Around the doorway of a heated and cooled laboratory cabinet, an upright bar on each side closes the step between the stainless outer shell and the stainless inner frame, keeps the two metals apart and holds in the foam injected behind it. Measured from the shell's front face and the edge of the clear doorway, 530 x 1636 mm, the shell's sheet ends 5 mm outside that edge, the inner frame's face lies 10 mm back and reaches 4.5 mm outside it, level bars meet this one at 45° in the corners, and the door gasket lands from 14.8 mm outside. The chamber runs at 3 to 70 °C in rooms of 16 to 30 °C, surfaces are wiped with 70% ethanol, a jig backs the bar during foaming, and 800 are needed a year.

The bar must bridge a 10 mm step without becoming a heat path. ABS conducts about 0.17 W/mK and stainless about 15, so a 1.5 mm ABS wall passes 0.17 x 1.5 / (15 x 0.8) = 2% of what a 0.8 mm steel sheet would.

The section is constant, so it is extruded and cut at 45°, 1636 mm long at the doorway's edge. A 1.5 mm web forms the side of the step. In front, a 9 mm lip turns outward and laps the shell by 4 mm; behind, a 4.5 mm foot covers the inner frame to its edge. Both give a flat joint to seal before the foam rises. The web stays 3.5 mm clear of the shell's cut edge. The lip ends 5.8 mm short of the gasket, which therefore lands on flat steel. How ABS bears repeated ethanol wiping remains to be tested.

The model, in CadQuery:

```python
"""Thermal break long, drawn lying along X. y = 0 is the doorway's edge, with +y outward; z = 0 is the shell's front face, with +z toward the front."""

import cadquery as cq

REBATE, REBATE_SIZE = 10, (530, 1636)  # the front steps back to the liner's frame
BREAK_FOOT = 4.5
BREAK_WALL = 1.5


def both(half):
    """A symmetric outline from one half."""
    return half + [(-u, v) for u, v in reversed(half)]


BREAK_SECTION = [(9, 0), (9, BREAK_WALL), (0, BREAK_WALL), (0, -REBATE), (BREAK_FOOT, -REBATE), (BREAK_FOOT, BREAK_WALL - REBATE),
                 (BREAK_WALL, BREAK_WALL - REBATE), (BREAK_WALL, 0)]  # the step: its lip lies on the shell, its foot on the liner's frame
length = REBATE_SIZE[1]

mitre = (
    cq.Workplane("XY")
    .polyline(both([(length / 2 - 20, -20), (length / 2 + 20, 20)]))
    .close()
    .extrude(30, both=True)
)

result = (
    cq.Workplane("YZ")
    .polyline(BREAK_SECTION)
    .close()
    .extrude(length, both=True)
    .intersect(mitre)
)
```
